A sliding seat post is locked by a pin that a user pulls out by a knob and a spring drives home. Distances are from the outer face of the fixed sleeve round the post. Inward, the sleeve's wall is 2.7 mm thick, and the post's wall lies from 4.8 to 7.5 mm; both have 13 mm holes. The sleeve's opposite wall has a 13 mm hole in line with them, through which the pin and its spring go in before the post does. Outward is a housing with a 13 mm bore to 24 mm, then an end wall with a 7.7 mm hole to 27 mm, where the knob with its M6 thread, 11.5 mm deep, comes to rest. The spring is 12.3 mm outside and 10.5 mm inside, and needs 16 mm between pin and end wall. The pin carries the user's 1,350 N in shear, and the pull needs a positive stop. Each machine has two, so 800 are made a year.

The load passes from one thin wall to the other, so the pin should fill the holes: 12.7 mm in 13. It then bears on the post's wall at 1,350 / (12.7 × 2.7) = 39 MPa. I turn it from C45 bar and zinc plate it.

Its tip reaches 12 mm inward, 4.5 mm past the post's wall. A pull of 8.5 mm brings it back to 3.5 mm, which frees the post by 1.3 mm.

The thick part ends 8 mm outward, where its shoulder carries the spring. A 10 mm part guides the spring from inside and ends at 15.5 mm, so it strikes the housing's end wall after those 8.5 mm. A 7.5 mm stem runs through the end wall to 27 mm, and its shoulder seats the knob. Beyond it come a 2 mm relief and 8 mm of M6. A 1 mm chamfer on the tip helps it find the next hole.

The model, in OpenSCAD:

```openscad
// Plunger pin. The spring presses on its shoulder; the end of its guide stops the pull.

$fn = 96;

INCH = 25.4;
BOSS_L = 27;
BOSS_FLOOR = 24;
PLUNGER_D = 0.5 * INCH;
PLUNGER_TIP = 12;
PLUNGER_SHOULDER = 8;
PLUNGER_GUIDE = 10;
PLUNGER_STEM = 7.5;
PLUNGER_THREAD = 10;
PLUNGER_TRAVEL = 8.5;
PLUNGER_RELIEF = 2;
PLUNGER_RELIEF_D = 4.6;
THREAD_D = 6;  // M6
CHAMFER = 1;

module pin() {
    guide_end = BOSS_FLOOR - PLUNGER_TRAVEL;
    relief_end = BOSS_L + PLUNGER_RELIEF;
    top = BOSS_L + PLUNGER_THREAD;

    rotate_extrude()
        polygon([
            [0, -PLUNGER_TIP],
            [PLUNGER_D / 2 - CHAMFER, -PLUNGER_TIP],
            [PLUNGER_D / 2, -PLUNGER_TIP + CHAMFER],
            [PLUNGER_D / 2, PLUNGER_SHOULDER],
            [PLUNGER_GUIDE / 2, PLUNGER_SHOULDER],
            [PLUNGER_GUIDE / 2, guide_end],
            [PLUNGER_STEM / 2, guide_end],
            [PLUNGER_STEM / 2, BOSS_L],
            [PLUNGER_RELIEF_D / 2, BOSS_L],
            [PLUNGER_RELIEF_D / 2, relief_end],
            [THREAD_D / 2, relief_end],
            [THREAD_D / 2, top - CHAMFER],
            [THREAD_D / 2 - CHAMFER, top],
            [0, top]
        ]);
}

pin();
```
